Behind the face of a small table figure, one frame must hold the screen, a light board and two field sensors, the sensors well away from the screen. Datum: neck axis at face-middle height; x to the figure's left, y back, z up, mm.

- Screen: 78 × 55 × 3.5, top leaning back 12°, back face centred at (0, -16.75, -2.4), on 0.5 tape. A foam gasket presses on its front. Its 9.5 wide tail folds back round the edge at x -39, z 0.
- Head front: Ø5.5 posts with tips at (±46.5, -12.7, 5.5) and (±46.5, -15, -5.5); screws from behind.
- Light board: front face y -6.1, fixings (17, -6.5) and (-9.5, 6.5) in x, z.
- Sensor boards: front faces y 26, fixings (±7, 15.5) and (±29, -22.5).
- The frame mustn't disturb the sensors' fields, and should throw light back.
- 5,000 a year.

The sensors stand some 40 mm behind the screen, so the frame is a plate with tall posts. White ABS is non-metallic, reflects light and takes thread-forming screws. It is moulded with a straight pull along y.

The plate is 1.6 mm thick and leans 12° with the screen. Lugs 1.2 mm thick nest the panel with 0.25 mm a side and overlap 2.3 of its 3.5 mm, with a lead-in at their tips. They locate it while the tape holds it. A 6 by 13 mm window lets the tail fold through.

The four sensor posts are 37 to 45 mm long. Solid, they would sink and cool slowly, so they are cones, 5.5 mm at the tip and widening 2.5° a side, hollow from the front with a 1.3 mm wall.

Ears reach out to the head's posts and sit on them in cups, which centre the frame before the screws go in. Two ribs, 2.8 mm high, run from ear to ear and stiffen the plate against the gasket's push.

With straight sides, the lugs and these ribs would drag in the mould. So their sides taper 0.5° toward the tips, which takes only 0.02 mm a side and leaves the panel's 0.25 mm at the root. The tail's window parts one lug, so it widens forward at the same angle.

The part in build123d (millimetres):

```python
"""Display bracket."""

import functools
import math
from build123d import *

WALL, THIN_WALL, RIB = 2, 1.6, 1.2  # shells, inner frames, ribs
RIB_DRAFT = 0.5
PLAY = 0.15
SCREW_L = 8
PC_PILOT_D, ABS_PILOT_D, CLEAR_D, LEAD_IN = 2.2, 2.1, 2.8, 0.3
BOSS_D, WELL_D, TUBE_D, SPIGOT = 5.5, 5.8, 8.6, 1
FACE_Y = -28
FACE_TILT = 12
RECESS = 2
LENS_T, TAPE_T, GASKET_T, SQUEEZE = 1.5, 0.5, 3, 1
DISPLAY_W = 78
DISPLAY_H = 55
DISPLAY_T = 3.5
DISPLAY_PLAY = 0.25
BRACKET_SCREWS = [(x, z) for x in (-46.5, 46.5) for z in (-5.5, 5.5)]
BRACKET_BOSS_H, BRACKET_R, STIFFENER_Z, FLEX_WINDOW = 8, 12, 8.3, (6, 13, 1)
LUG_H, LUG_R, LUG_LEAD, SIDE_LUG_L, TOP_LUG_L = 2.8, 0.3, 0.6, 34, 44
POST_TAPER, POST_WALL = 2.5, 1.3  # the hollow posts that hold the antennas away from the display
LIGHT_SCREWS = [(-17, -6.5), (9.5, 6.5)]
LIGHT_BOSS_H = 8
AERIAL_AT = (18, 26, -3.5)
LOW_SCREWS = [(11, 19), (-11, -19)]
HIGH_SCREWS = [(-x, y) for x, y in LOW_SCREWS]


def tan(angle):
    return math.tan(math.radians(angle))


def face_y(z, depth):
    """The y of a point at height z that lies so deep behind the face."""
    return FACE_Y + z * tan(FACE_TILT) + depth * math.hypot(1, tan(FACE_TILT))


FRONT = Vector(0, -1, 0)
BACK = Vector(0, 1, 0)
FACE = Plane((0, FACE_Y, 0), x_dir=(1, 0, 0), z_dir=(0, -1, tan(FACE_TILT)))
LEDGE_DEPTH = RECESS + LENS_T + TAPE_T
MASK_DEPTH = LEDGE_DEPTH + WALL
DISPLAY_DEPTH = MASK_DEPTH + GASKET_T - SQUEEZE
PANEL_BACK_DEPTH = DISPLAY_DEPTH + DISPLAY_T
BRACKET_DEPTH = PANEL_BACK_DEPTH + TAPE_T
LIGHT_Y = face_y(0, BRACKET_DEPTH + THIN_WALL) + LIGHT_BOSS_H


def turned(profile, at, way):
    """A round feature on the line from at along way; profile lists diameter and distance."""
    plane = Plane(at, z_dir=way)
    points = [(0, profile[0][1]), *((d / 2, z) for d, z in profile), (0, profile[-1][1])]
    outline = Wire.make_polygon([plane.from_local_coords((r, 0, z)) for r, z in points])
    return Solid.revolve(Face(outline), 360, Axis(at, way))


def flare(length):
    return 2 * length * tan(RIB_DRAFT)


def boss(at, way, length, d=BOSS_D, start=0.0):
    """A post from its tip at toward its root."""
    return turned([(d, start), (d + flare(length - start), length)], at, way)


def pilot_hole(at, way, depth, d=PC_PILOT_D):
    return turned([(d + 2 * LEAD_IN, 0), (d, LEAD_IN), (d - flare(depth), depth)], at, way)


def screw_well(at, way, floor=WALL, length=60):
    """The way of a screw to the boss at: a clearance hole in a floor, and a well for its head."""
    return turned([(CLEAR_D, -SPIGOT), (CLEAR_D, floor), (WELL_D, floor), (WELL_D + flare(length), length)], at, way)


def boss_socket(at, way, depth=SPIGOT):
    d = BOSS_D + 2 * PLAY
    return turned([(d, 0), (d + flare(depth), depth - LEAD_IN), (d + flare(depth) + 2 * LEAD_IN, depth)], at, way)


def face_prism(width, height, radius, near, far, taper=0.0, at=(0, 0)):
    """A rounded rectangle between two depths behind the face. It runs along y, as the moulds open, and narrows backward by taper."""
    with BuildPart() as prism:
        for depth in (near, far):
            less = depth * tan(taper)
            with BuildSketch(FACE.offset(-depth)):
                with Locations((at[0], at[1] + depth * tan(FACE_TILT))):
                    if 2 * radius == height:
                        SlotOverall(width - 2 * less, height - 2 * less)
                    else:
                        RectangleRounded(width - 2 * less, height - 2 * less, radius)
        loft(ruled=True)
    return prism.part


def bracket_screw_places():
    return [Vector(x, face_y(z, MASK_DEPTH) + BRACKET_BOSS_H, z) for x, z in BRACKET_SCREWS]


def facing_back(x, y, z):
    return Plane((x, y, z), x_dir=(-1, 0, 0), z_dir=BACK)


def aerial_plane(side):
    """The front of the low-band (1) or the high-band (-1) antenna."""
    x, y, z = AERIAL_AT
    return facing_back(side * x, y, z)


def light_screw_places():
    return [facing_back(0, LIGHT_Y, 0).from_local_coords(at) for at in LIGHT_SCREWS]


def aerial_screw_places():
    return [aerial_plane(side).from_local_coords(at) for side, screws in ((1, LOW_SCREWS), (-1, HIGH_SCREWS)) for at in screws]


def aerial_post(at, inset=0.0, start=0.0):
    """A cone from its tip at to well in front of the bracket's plate."""
    length = at.Y - FACE_Y
    return turned([(BOSS_D - 2 * inset + 2 * z * tan(POST_TAPER), z) for z in (start, length)], at, FRONT)


def post_core(at, more=0.0):
    """The hollow of a post, from under its pilot hole."""
    return aerial_post(at, POST_WALL - more, SCREW_L + POST_WALL - 0.5 - more)


@functools.cache
def make_display_bracket():
    front, back, tips = BRACKET_DEPTH, BRACKET_DEPTH + THIN_WALL, BRACKET_DEPTH - LUG_H
    middle = -(PANEL_BACK_DEPTH + tips) / 2 * tan(FACE_TILT)
    half_w, half_h = DISPLAY_W / 2 + DISPLAY_PLAY, DISPLAY_H / 2 + DISPLAY_PLAY + (PANEL_BACK_DEPTH - tips) / 2 * tan(FACE_TILT)
    ear_x, ear_z = BRACKET_SCREWS[-1]
    with BuildPart() as bracket:
        add(face_prism(2 * (half_w + THIN_WALL), 2 * (half_h + THIN_WALL), BRACKET_R, front, back, at=(0, middle)))
        add(face_prism(2 * ear_x + TUBE_D + 1, 2 * ear_z + TUBE_D + 1, TUBE_D / 2, front, back))
        # lugs that the panel nests in, with their lead-in, and stiffeners from ear to ear, all drafted toward their tips
        less, more = flare(front), flare(back)  # face_prism tapers from the face on; these keep the sizes true at the plate
        for side in (-1, 1):
            add(face_prism(RIB - less, SIDE_LUG_L - less, LUG_R, tips, front, -RIB_DRAFT, (side * (half_w + RIB / 2), middle)))
            add(face_prism(TOP_LUG_L - less, RIB - less, LUG_R, tips, front, -RIB_DRAFT, (0, middle + side * (half_h + RIB / 2))))
            add(face_prism(2 * ear_x - BOSS_D + more, RIB + more, LUG_R, back, back + LUG_H, RIB_DRAFT, (0, side * STIFFENER_Z)))
        mouth = 2 * (tips + LUG_LEAD)
        add(face_prism(2 * half_w + mouth, 2 * half_h + mouth, LUG_R, tips - 0.1, tips + LUG_LEAD + 0.1, 45, (0, middle)), mode=Mode.SUBTRACT)
        # cups that sit on the bosses of the head
        for at in bracket_screw_places():
            add(split(boss(at + BACK * THIN_WALL, FRONT, 6, TUBE_D), FACE.offset(-front - THIN_WALL / 2), Keep.BOTTOM, Mode.PRIVATE))
            add([boss_socket(at, FRONT, 4), screw_well(at, BACK, THIN_WALL)], mode=Mode.SUBTRACT)
        for at in light_screw_places():
            height = at.Y - face_y(at.Z, back)
            add(boss(at, FRONT, height + THIN_WALL / 2))
            add(pilot_hole(at, FRONT, height + 0.4, ABS_PILOT_D), mode=Mode.SUBTRACT)
        for at in aerial_screw_places():
            add(split(aerial_post(at), FACE.offset(-front - THIN_WALL / 2), Keep.BOTTOM, Mode.PRIVATE))
            add([post_core(at), pilot_hole(at, FRONT, SCREW_L - 0.5, ABS_PILOT_D)], mode=Mode.SUBTRACT)
        # the window for the tail's fold parts the lug there, and widens toward the lug's tip
        window_w, window_h, window_r = FLEX_WINDOW
        add(face_prism(window_w + more, window_h + more, window_r, tips - 1, back + 1, RIB_DRAFT, (-DISPLAY_W / 2, 0)), mode=Mode.SUBTRACT)
    return bracket.part


result = make_display_bracket()
```
